- The load floor of a small tracked carrier. The datum is the middle of its top face, with x along the tracks.
- Load: 2,500 kg spread over the floor.
- It rests on the upper edges of the hull's sides, at y = ±276 mm.
- Welded underneath: two 50 mm square tubes at y = ±315 mm, 1,160 mm long, and cross ribs 5 mm thick at x = ±150 and ±545 mm.
- A crane deck bolts on top with six M12 bolts, at x = -330, 175 and 345 mm and y = ±446 mm. The carrier's 500 kg can hang from them.
- The tracks run below, with their tops 73 mm under the load face. The machine may be 1,050 mm wide.
- Rain, mud and stones.
- 60 needed each year.

I cut the floor from 4 mm S235 and fold both long edges down, so one sheet gives the floor and its stiff rims. It measures 1,160 x 940 mm. The widest clear span between ribs is 390 mm. Under 22.5 kPa a strip there carries 0.0225 × 390² / 12 = 285 Nmm per mm of width, or 107 MPa, less than half of yield. Outside the hull the sheet overhangs by 190 mm, which gives at most 152 MPa even without help from the tubes.

The rims are 55 mm deep, which leaves 18 mm above the tracks. Each has seven notches, 68 mm wide and 24 mm high.

For the deck bolts I cut 14.8 mm holes, which centre the collars of M12 weld nuts. The nuts sit under the sheet, so when the carrier hangs from the deck they pull against the sheet and not on their welds.

CAD program (CadQuery, mm):

```python
"""Bed plate."""

import cadquery as cq

SIDES = (-1, 1)  # left, right; the front is at -X
WELD_NUT_HOLES = {4: 6, 8: 10.5, 10: 12.5, 12: 14.8}  # DIN 929; the collar centres in the sheet's hole
BED_X = 580
BED_Y = 470
BED_T = 4
BED_DEPTH = 55
BED_NOTCH, BED_NOTCH_PITCH = (68, 24), 160
DECK_BOLTS = [(x, side * 446) for side in SIDES for x in (-330, 175, 345)]

inside = (
    cq.Workplane("XY", origin=(0, 0, -BED_DEPTH))
    .box(2 * BED_X, 2 * (BED_Y - BED_T), BED_DEPTH - BED_T, centered=(True, True, False))
    .edges("|X and >Z")
    .fillet(BED_T)
)

notches = (
    cq.Workplane("XZ", origin=(0, 0, -BED_DEPTH))
    .rarray(BED_NOTCH_PITCH, 1, 7, 1)
    .rect(BED_NOTCH[0], 2 * BED_NOTCH[1])
    .extrude(BED_Y, both=True)
    .edges("|Y")
    .fillet(8)
)

bed = (
    cq.Workplane("XY", origin=(0, 0, -BED_DEPTH))
    .box(2 * BED_X, 2 * BED_Y, BED_DEPTH, centered=(True, True, False))
    .edges("|X and >Z")
    .fillet(2 * BED_T)
    .cut(inside)
    .cut(notches)
    .faces(">Z")
    .workplane(origin=(0, 0, 0))
    .pushPoints(DECK_BOLTS)
    .hole(WELD_NUT_HOLES[12], BED_T)
)

result = bed
```
